- It carries one half of a soft brush roller and joins it to its drive.
- Datum: the roller's middle, distances outward along the axis.
- Support tube, acetal: 21.1 mm across at 1.8 mm, tapering to 20.2 mm at 49.4 mm, ending at 50. The core turns on it. A collar on the tube ends at 1.8 mm.
- Soft brush: from 7.5 to 74.5 mm, bore 26.5 mm narrowing to 25.2 mm. It must not slip or creep toward the middle.
- Drive: a square stub, 8.5 mm at its tip at 64 mm and 8.7 mm at 75.5 mm, held by an axial 2.9 mm screw that reaches in to 52 mm.
- A fixed wall stands at 76 mm.
- Torque up to 0.25 N m either way, in sandy water.
- 60,000 a year.

Torque comes in at the outer end and leaves all along the brush. A square socket from 64 mm outward takes the stub with 0.1 mm of play. Behind it a boss takes the screw in a pilot that runs right through, 11 mm long.

The body is about 0.3 mm larger than the brush's bore, and seven long ribs stand nearly half a millimetre further out. They bite into the soft bore and carry the torque without glue. A flange 36 mm across stops the brush from creeping inward.

The bore follows the support tube's taper with 0.2 mm of play all round. The core ends at 75.5 mm, half a millimetre short of the wall.

ABS runs well enough on acetal at this low speed, and holds the screw. The bore, the socket and the hollow round it all draw along the axis, so the mould needs no slides.

CAD program (CadQuery, mm):

```python
"""Roller core. It runs on the support tube; its ribs bite into the brush, and its square socket takes the drive's stub."""

import math
import cadquery as cq

DRAFT = 0.7
PILOT_D = 2.3
BOSS_D = 6.6
ROLLER_IN = 7.5
BLADES = 14
CORE_R = 13
SUPPORT_R = 10
SUPPORT_END = 50
SQUARE = 9
SQUARE_END = 64
CORE_START = 2.1
CORE_FLANGE, CORE_FLANGE_R = (4.8, ROLLER_IN - 0.3), 18
CHEEK_IN = 76


def tan(degrees):
    return math.tan(math.radians(degrees))


def prism(side, start, end, draft=0.0, grow=0.0):
    """A rounded square drawn at start and carried to end, narrowing by the draft."""
    height = end - start
    first = square(side, grow)
    last = square(side, grow - height * tan(draft)).moved(cq.Location(cq.Vector(0, 0, height)))
    return cq.Workplane("XY", origin=(0, 0, start)).placeSketch(first, last).loft(ruled=True)


def turned(profile):
    """A profile, as radius and height, revolved about z."""
    return cq.Workplane("XZ").polyline(profile).close().revolve(360, (0, 0, 0), (0, 1, 0))


def square(side, grow=0.0):
    return cq.Sketch().rect(side + 2 * grow, side + 2 * grow).vertices().fillet(0.8 + grow)


near, far = CORE_START, CHEEK_IN - 0.5
low, high = CORE_FLANGE

# barrel and flange
barrel_r = CORE_R + 0.425
core = turned([
    (0, near),
    (barrel_r - (low - near) * tan(0.55), near),
    (barrel_r, low),
    (CORE_FLANGE_R, low),
    (CORE_FLANGE_R - (high - low) * tan(DRAFT), high),
    (barrel_r - (high - low) * tan(0.55), high),
    (barrel_r - (far - low) * tan(0.55), far),
    (0, far),
])

# ribs
rib_length = far - 4 - low
rib = cq.Solid.makeCone(2.55 / 2, 2.55 / 2 - rib_length * tan(0.55), rib_length)
ribs = (
    cq.Workplane("XY", origin=(0, 0, low))
    .polarArray(CORE_R - 0.4, 180, 360, BLADES // 2)
    .eachpoint(lambda loc: rib.moved(loc), True)
)
core = core.union(ribs)

# bore for the support tube, around the screw boss
bore_r = SUPPORT_R + 0.75
bore_end, boss_start = SQUARE_END - 2, SUPPORT_END + 3
core = core.cut(turned([
    (0, near - 1),
    (bore_r, near - 1),
    (bore_r - (bore_end - near + 1) * tan(0.55), bore_end),
    (BOSS_D / 2 + (bore_end - boss_start) * tan(DRAFT), bore_end),
    (BOSS_D / 2, boss_start),
    (0, boss_start),
]))

# pocket around the square socket
pocket_r = SUPPORT_R + 0.2
pocket = turned([
    (0, SQUARE_END),
    (pocket_r, SQUARE_END),
    (pocket_r + (far + 1 - SQUARE_END) * tan(DRAFT), far + 1),
    (0, far + 1),
])
core = core.cut(pocket.cut(prism(SQUARE + 4.2, SQUARE_END - 1, far + 2, DRAFT)))
core = core.cut(prism(SQUARE, SQUARE_END, far + 1, -0.55, -0.2))

# the cored hole for a thread-forming screw, with its lead-in
depth = 13
core = core.cut(turned([
    (0, SQUARE_END + 0.5),
    (PILOT_D / 2 + 0.4, SQUARE_END + 0.5),
    (PILOT_D / 2 + 0.4, SQUARE_END),
    (PILOT_D / 2, SQUARE_END - 0.5),
    (PILOT_D / 2 - depth * tan(0.55), SQUARE_END - depth),
    (0, SQUARE_END - depth),
]))

result = core
```
